This housing is the middle of a robot's wheel drive. It holds the motor, parts it from the gears, and passes the wheel's torque of up to 115 N m back to the bracket. It also carries the wheel, 410 mm across, which bears 560 N at rest, 109 mm out from the bracket's face, and skids sideways when the robot turns.

Stations run along the axle from the bracket's face:

- 0 to 5 mm: end bell's flange, 122 mm across, with a 100 mm spigot behind it.
- 16 to 41 mm: stator, 100 mm across, with a 4.1 mm keyway at the bottom. Windings reach 5 mm further each way, within 94 mm diameter. It must not turn, even at 100 °C.
- 47.5 to 56.5 mm: rotor bearing, 15 × 32 × 9 mm, free to slide.
- From 58.5 mm: planet carrier, 60 mm across; from 61.5 mm its planet gears, sweeping 86 mm.
- 68 to 74 mm: ring gear, 100 mm across, shared with the gear housing, which joins at 71 mm.
- Screws from the bracket: four M6 on a 111 mm circle, at 45, 135, 202.5 and 337.5°.

The motor's heat leaves through the outside. Splashed, -20 to 45 °C, 1,200 a year.

Stator, bearing and ring gear must share one axis, and heat must get out. A body turned from 6061-T6 does both, with a 10.5 mm wall between motor and gears that also holds the bearing.

The stator's seat is 0.08 mm smaller than the stator. Heated to 150 °C, the housing grows by 0.3 mm and the stator drops in against a shoulder. Aluminium grows more than steel, though: at 100 °C the seat has grown by 0.09 mm more than the stator, and the grip is gone. An M4 screw into the keyway therefore holds the stator from turning.

The outside is 122 mm, which leaves 11 mm of wall for the M6 threads on the 111 mm circle. The wheel's load tips the housing with 560 N × 0.104 m = 58 N m, and a skid at a friction of 0.8 adds 560 N × 0.8 × 0.205 m = 92 N m. The lower two screws, 82 mm below the flange's top edge, then take 0.9 kN each; three times that in a knock is still well under an M6 screw's preload of some 9 kN. Sixteen milled flutes, 3 mm deep, add cooling surface. They lie between the screws and leave 8 mm of wall.

Four more M6 threads at the far end take the gear housing, and two M4 hold the end bell during assembly. The part is anodised, with its fits masked.

CAD program (FreeCAD, mm):

```python
"""Motor housing."""

import math

import FreeCAD as App
import Part
from FreeCAD import Vector

PITCH = {3: 0.5, 4: 0.7, 5: 0.8, 6: 1, 8: 1.25, 10: 1.5, 14: 1.5, 16: 1.5}
BLIND = {4: (10, 13), 6: (13, 17)}  # depth of the thread and of its drill
LEAD = 0.5  # lead-in chamfer
DRUM_D, DRUM_PCD = 122, 111
FLUTE_D, FLUTE_DEPTH, FLUTE_L, FLUTE_ANGLES = 12, 3, 54, [sector + angle for sector in range(0, 360, 45) for angle in (15, 30)]
BELL_FLANGE = 5
BELL_HOLE = 24
STATOR_D = 100
STATOR_AT = 16
STATOR_L = 25
SHRINK = 0.08
SMALL = (15, 32, 9, 20.4)
SMALL_SEAT = SMALL[1] + 0.01
ROTOR_BEARING_AT = (11, 47.5)
GEARS_AT = 58
GEARS_D = 88
RING_AT = 68
RING_D = 100
MOTOR_END = 71


def polar(pcd, count, start=0):
    return [(pcd / 2 * math.cos(a), pcd / 2 * math.sin(a)) for a in (math.radians(start + k * 360 / count) for k in range(count))]


def around(radius, *angles):
    return [polar(2 * radius, 1, angle)[0] for angle in angles]


MOUNT_HOLES = around(DRUM_PCD / 2, 45, 135, 202.5, 337.5)  # all four lie between the bracket's flanges
GEAR_HOLES = polar(DRUM_PCD, 4)
BELL_HOLES = polar(DRUM_PCD, 2, 67.5)


def chamfered(points):
    """The corners of a turned section (radius, z); a third number in a point chamfers that corner."""
    corners = []
    for before, point, after in zip(points[-1:] + points, points, points[1:] + points[:1]):
        if len(point) == 2:
            corners.append(point)
            continue
        for other in (before, after):
            share = point[2] / math.dist(point[:2], other[:2])
            corners.append((point[0] + (other[0] - point[0]) * share, point[1] + (other[1] - point[1]) * share))
    return corners


def turned(points):
    corners = [Vector(r, 0, z) for r, z in chamfered(points)]
    section = Part.Face(Part.makePolygon(corners + corners[:1]))
    return section.revolve(Vector(0, 0, 0), Vector(0, 0, 1), 360)


def cylinders(points, d, z, length, way=1):
    return [Part.makeCylinder(d / 2, length, Vector(x, y, z), Vector(0, 0, way)) for x, y in points]


def tap(body, points, size, z, way):
    """Blind tapped holes in the body, from the face at z."""
    thread, drill = BLIND[size]
    body = body.cut(cylinders(points, size, z, thread, way))
    return body.cut(cylinders(points, size - PITCH[size], z, drill, way))


def motor_housing_section():
    mouth, bore, shoulder = STATOR_D / 2 + 0.025, (STATOR_D - SHRINK) / 2, STATOR_AT + STATOR_L
    wall, lip = ROTOR_BEARING_AT[1], ROTOR_BEARING_AT[1] + SMALL[2]
    return [(mouth, BELL_FLANGE, LEAD), (DRUM_D / 2, BELL_FLANGE, LEAD), (DRUM_D / 2, MOTOR_END, LEAD), (RING_D / 2 + 0.02, MOTOR_END, LEAD), (RING_D / 2 + 0.02, RING_AT), (GEARS_D / 2, RING_AT), (GEARS_D / 2, GEARS_AT),
            (BELL_HOLE / 2, GEARS_AT), (BELL_HOLE / 2, lip), (SMALL_SEAT / 2, lip), (SMALL_SEAT / 2, wall, LEAD), (mouth - 2, wall), (mouth - 2, shoulder), (bore, shoulder), (bore, STATOR_AT - 1), (mouth, STATOR_AT - 2)]


housing = turned(motor_housing_section())
flutes = around((DRUM_D + FLUTE_D) / 2 - FLUTE_DEPTH, *FLUTE_ANGLES)
housing = housing.cut(cylinders(flutes, FLUTE_D, BELL_FLANGE, FLUTE_L))  # cooling ribs, between the screws
housing = tap(housing, MOUNT_HOLES, 6, BELL_FLANGE, 1)
housing = tap(housing, BELL_HOLES, 4, BELL_FLANGE, 1)
housing = tap(housing, GEAR_HOLES, 6, MOTOR_END, -1)
housing = housing.cut(Part.makeCylinder(4 / 2, DRUM_D, Vector(0, 0, STATOR_AT + STATOR_L / 2), Vector(0, -1, 0)))  # tapped M4 for the key screw

result = housing
Part.show(result)
```
